A two-stage helium refrigerator needs a part that joins its two cylinder tubes and takes up heat at about 65 K, some 33 W, from a radiation shield. Heights are from its lower, flat face. The upper tube ends at 52 mm, with a 76 mm bore and 79.5 mm outside. The lower tube, 40.5 mm outside with a 38 mm bore, comes up to 9 mm. A 75.7 mm displacer stops at 13.5 mm and blows cold gas out of its side, and 38 mm seal rings are lowered through into the lower tube. The shield lies against the lower face with a 68 mm opening and six 4.5 mm holes on a 98 mm circle, the first at 30 degrees. Four thin sensor leads must get past it at 180 degrees. Inside is helium at up to 25 bar above the vacuum outside. 400 are made a year.

Heat has to pass from gas to shield with little temperature drop, so the part is OFHC copper, turned from bar. A sleeve with a 76.2 mm bore leaves 0.25 mm round the displacer. The gas runs through this gap along the bare copper wall, which is 40 mm high and has about 96 cm².

The tubes are brazed into sockets of 79.6 and 40.6 mm, which leave 0.05 mm all round for the braze. Between them a 38.4 mm hole with a 1.5 mm chamfer leads the seal rings down.

The sleeve is 88 mm outside. Its hoop stress is 2.5 × 76.2 / (2 × 5.9) = 16 N/mm². The floor, 12 mm thick but only 8 mm over the lead slot, works in bending, and brazing leaves copper soft, so it needs a pressure test.

An 8 mm rim, 108 mm across, gives the shield a flat seat and takes six M4 screws. A slot 4 mm wide and deep runs in from the edge at 180 degrees, midway between two screws, and ends inside the shield's opening. It lets the leads through under a tight joint.

The part in CadQuery (millimetres):

```python
"""First station."""

import cadquery as cq

M4 = (4, 0.7)
SLIP = 0.1  # play of the brazed sockets, on diameter
BORE_1 = 76
COLLAR_1 = 79.5
BORE_2 = 38
COLLAR_2 = 40.5
STATION_1_Z = 217
STATION_FLOOR = 12
STATION_RIM = 8
STATION_SOCKET = 10
SWEEP, SWEEP_PLAY = 40, 0.2  # bare copper wall along which the cold gas flows: its height, and how much wider its bore is than the upper tube's
STATION_H = STATION_FLOOR + SWEEP + STATION_SOCKET
STATION_1_D = 108
STATION_1_PCD = 98
SLEEVE_1 = 88
FLOOR_1 = STATION_1_Z + STATION_FLOOR
TOP_2 = FLOOR_1 - 3
LEAD_X = -27
LEAD_SLOT = 4

result = (
    cq.Workplane("XY")
    .circle(STATION_1_D / 2)
    .extrude(STATION_RIM)
    .union(cq.Workplane("XY").circle(SLEEVE_1 / 2).extrude(STATION_H))
)

collar_z = TOP_2 - STATION_1_Z
sweep_top = STATION_FLOOR + SWEEP
r_collar_2 = (COLLAR_2 + SLIP) / 2
r_bore_2 = (BORE_2 + 0.4) / 2
r_bore_1 = (BORE_1 + SWEEP_PLAY) / 2
r_collar_1 = (COLLAR_1 + SLIP) / 2
bore = (
    cq.Workplane("XZ")
    .polyline([
        (0, 0),
        (r_collar_2, 0),
        (r_collar_2, collar_z),
        (r_bore_2, collar_z),
        (r_bore_2, STATION_FLOOR - 1.5),
        (r_bore_2 + 1.5, STATION_FLOOR),  # leads the seal ring in
        (r_bore_1, STATION_FLOOR),
        (r_bore_1, sweep_top),
        (r_collar_1, sweep_top),
        (r_collar_1, STATION_H),
        (0, STATION_H),
    ])
    .close()
    .revolve(360, (0, 0, 0), (0, 1, 0))
)
result = result.cut(bore)

shield_bolts = (
    cq.Workplane("XY")
    .polarArray(STATION_1_PCD / 2, 30, 360, 6)
    .circle(M4[0] / 2)
    .extrude(STATION_RIM)
)
result = result.cut(shield_bolts)

# takes the four sensor leads past the shield
lead_slot = (
    cq.Workplane("XY")
    .center(-STATION_1_D / 2, 0)
    .slot2D(2 * (LEAD_X + STATION_1_D / 2) + LEAD_SLOT, LEAD_SLOT)
    .extrude(LEAD_SLOT)
)
result = result.cut(lead_slot)
```
